The lower end of a coilover damper: it joins shaft and spring to the suspension arm and houses the rebound adjuster. Datum: bearing centre, z up the shaft's axis.

- Spherical bearing, 39.69 x 17.86 mm, axis across the shaft; DIN 472 circlip 40 x 1.75.
- Shaft: M18 x 1.5 stud, 25 mm long, shoulder at z 164. A 6.35 mm rod comes down its centre to z 129.
- Spring cup: 58 mm recess, 8 mm deep, resting at z 164; 27 kN.
- Adjuster cam, parallel to the bearing's axis at z 124: 13 mm journal and eccentric from 14 mm in front of the shaft's axis to 4 mm behind, then an 8 mm tail to 9 mm behind.
- Cam's 3 mm cross pin: 7.5 mm in front, z 117.3.
- In the front face, 10 mm either side of the cam: a 4 mm detent ball with spring, and a 3 mm stop pin.
- Mud and water; 1,500 a year.

All 27 kN passes from the cup's seat down to the bearing, so the piece is a solid column with a wide head. I turn it from 6061-T6 bar, mill two flats 28 mm apart, drill the adjuster's holes and anodise it.

The head is 57.9 mm across, to centre the cup. Above the flats it stays round for 12 mm, because there it overhangs them by 15 mm.

The 35 mm shank flares from z 103 upwards. At the cam the front flat is therefore about 26.5 mm wide; on a plain 35 mm shank it would be 21 mm, and the detent's hole would break out at the side. With all holes taken off, some 617 mm² remains at that height, at 44 MPa.

The bearing presses in from the front against a lip 5 mm thick, and the circlip closes the front. The eye is 56 mm across and blends into the shank with a 15 mm radius.

The part in FreeCAD (millimetres):

```python
"""Eyelet."""

import FreeCAD as App
import Part
from FreeCAD import Vector
from math import radians, sqrt, tan

DOWN = Vector(0, 0, -1)
SLIP = 0.1
TIGHT = 0.03
EDGE = 0.5
LEAD_IN = 0.4
PIN_FIT = 0.02
RACE_CLIP_GROOVE_D, RACE_CLIP_GROOVE_W = 42.5, 1.85  # DIN 472
EYE_D, EYE_W, EYE_BLEND, EYE_LIP_D, SHANK_D = 56, 28, 15, 37, 35
FLARE_Z, FLARE_D, SHOULDER_Z, FLAT_END, FLAT_R = 103, 58, 156, 152, 4
SPIGOT_H = 8  # the head goes on into the cup's recess, where it centres and carries the cup
RACE_D = 39.69
RACE_W = 17.86
EYELET_H = SHOULDER_Z + SPIGOT_H
SHAFT_BORE = 6.5
STUD_D, STUD_PITCH = 18, 1.5
STUD_TAP = 27.5
KNOB_Z = 124
DETENT_R = 10
PIN_D = 3
STOP_DEPTH = 6
CAM_D = 13
CAM_L = 10
CAM_NECK_D = 10
CAM_NECK_Y = 6.5
LOBE_L = 8
TAIL_D = 8
TAIL_L = 5
DETENT_HOLE_D = 4.1
DETENT_DEPTH = 14
CROSS_PIN = (
    PIN_D - PIN_FIT,
    27,
    Vector(-18, CAM_NECK_Y - EYE_W / 2, KNOB_Z - (CAM_NECK_D + PIN_D) / 2 - 2 * SLIP),
    Vector(1, 0, 0),
)


def drilled(body, *holes, point=118):
    for d, depth, at, along in holes:
        tip = d / 2 / tan(radians(point / 2))
        drill = Part.makeCylinder(d / 2, depth, at, along).fuse(
            Part.makeCone(d / 2, 0, tip, at + along * depth, along)
        )
        body = body.cut(drill)
    return body


def bored(body, *holes):
    for d, depth, at, along in holes:
        body = body.cut(Part.makeCylinder(d / 2, depth, at, along))
    return body


def core(d, pitch):
    return round(d - pitch, 1 if d > 3 else 2)


def tapped(body, d, pitch, depth, at, along):
    return bored(body, (d, depth, at, along), (core(d, pitch), depth + 2 * pitch, at, along))


def seal_seat(body, d, depth, at, along):
    body = bored(body, (d, depth, at, along))
    return drilled(body, (d + 2 * LEAD_IN, 1, at - along, along), point=90)


def race_seat(body, lip_d, centre, at, along):
    """Holds a spherical bearing between a lip and a circlip, with its centre so deep."""
    groove = at + along * (centre - RACE_W / 2 - RACE_CLIP_GROOVE_W)
    return bored(
        body,
        (lip_d, 3 * centre, at, along),
        (RACE_D - TIGHT, centre + RACE_W / 2, at, along),
        (RACE_CLIP_GROOVE_D, RACE_CLIP_GROOVE_W, groove, along),
    )


def arc_about(centre, start, end):
    radius = (start - centre).Length
    middle = centre + (start + end - centre * 2).normalize() * radius
    return Part.Arc(start, middle, end).toShape()


def make_eyelet_blank():
    head = (FLARE_D - SLIP) / 2
    # centre of the blend between the eye's ball and the shank
    reach = EYE_D / 2 + EYE_BLEND
    blend_x = SHANK_D / 2 + EYE_BLEND
    blend_z = sqrt(reach ** 2 - blend_x ** 2)
    on_ball = EYE_D / 2 / reach

    bottom = Vector(0, 0, -EYE_D / 2)
    ball_end = Vector(blend_x * on_ball, 0, blend_z * on_ball)
    shank_start = Vector(SHANK_D / 2, 0, blend_z)
    shank_end = Vector(SHANK_D / 2, 0, FLARE_Z)
    flare_end = Vector(head, 0, SHOULDER_Z - 1)

    # the flare leaves the shank tangentially
    out, up = flare_end.x - shank_end.x, flare_end.z - shank_end.z
    flare_r = (out ** 2 + up ** 2) / (2 * out)

    top = Part.makePolygon([
        flare_end,
        Vector(head, 0, EYELET_H - 1),
        Vector(head - 1, 0, EYELET_H),
        Vector(0, 0, EYELET_H),
        bottom,
    ])
    profile = Part.Wire([
        Part.Arc(bottom, Vector(EYE_D / 2, 0, 0), ball_end).toShape(),
        arc_about(Vector(blend_x, 0, blend_z), ball_end, shank_start),
        Part.LineSegment(shank_start, shank_end).toShape(),
        arc_about(shank_end + Vector(flare_r, 0, 0), shank_end, flare_end),
        *top.Edges,
    ])
    return Part.Face(profile).revolve(Vector(0, 0, 0), Vector(0, 0, 1), 360)


face, inward = -EYE_W / 2, Vector(0, 1, 0)
eyelet = make_eyelet_blank()
for y in (face, -face):
    flat = Part.makeBox(
        2 * EYE_D, EYE_W, FLAT_END + EYE_D, Vector(-EYE_D, 2 * y - EYE_W / 2, -EYE_D)
    )
    top_edges = [e for e in flat.Edges if e.BoundBox.ZMin > 0 and e.BoundBox.XLength > EYE_D]
    eyelet = eyelet.cut(flat.makeFillet(FLAT_R, top_edges))
eyelet = race_seat(eyelet, EYE_LIP_D, EYE_W / 2, Vector(0, face, 0), inward)
eyelet = tapped(eyelet, STUD_D, STUD_PITCH, STUD_TAP, Vector(0, 0, EYELET_H), DOWN)
eyelet = drilled(eyelet, (SHAFT_BORE, EYELET_H - KNOB_Z, Vector(0, 0, EYELET_H), DOWN), CROSS_PIN)
eyelet = seal_seat(eyelet, CAM_D, CAM_L + LOBE_L + EDGE, Vector(0, face, KNOB_Z), inward)
eyelet = bored(
    eyelet,
    (TAIL_D, CAM_L + LOBE_L + TAIL_L + 1, Vector(0, face, KNOB_Z), inward),
    (DETENT_HOLE_D, DETENT_DEPTH, Vector(DETENT_R, face, KNOB_Z), inward),
    (PIN_D, STOP_DEPTH, Vector(-DETENT_R, face, KNOB_Z), inward),
)

result = eyelet.removeSplitter()
Part.show(result)
```
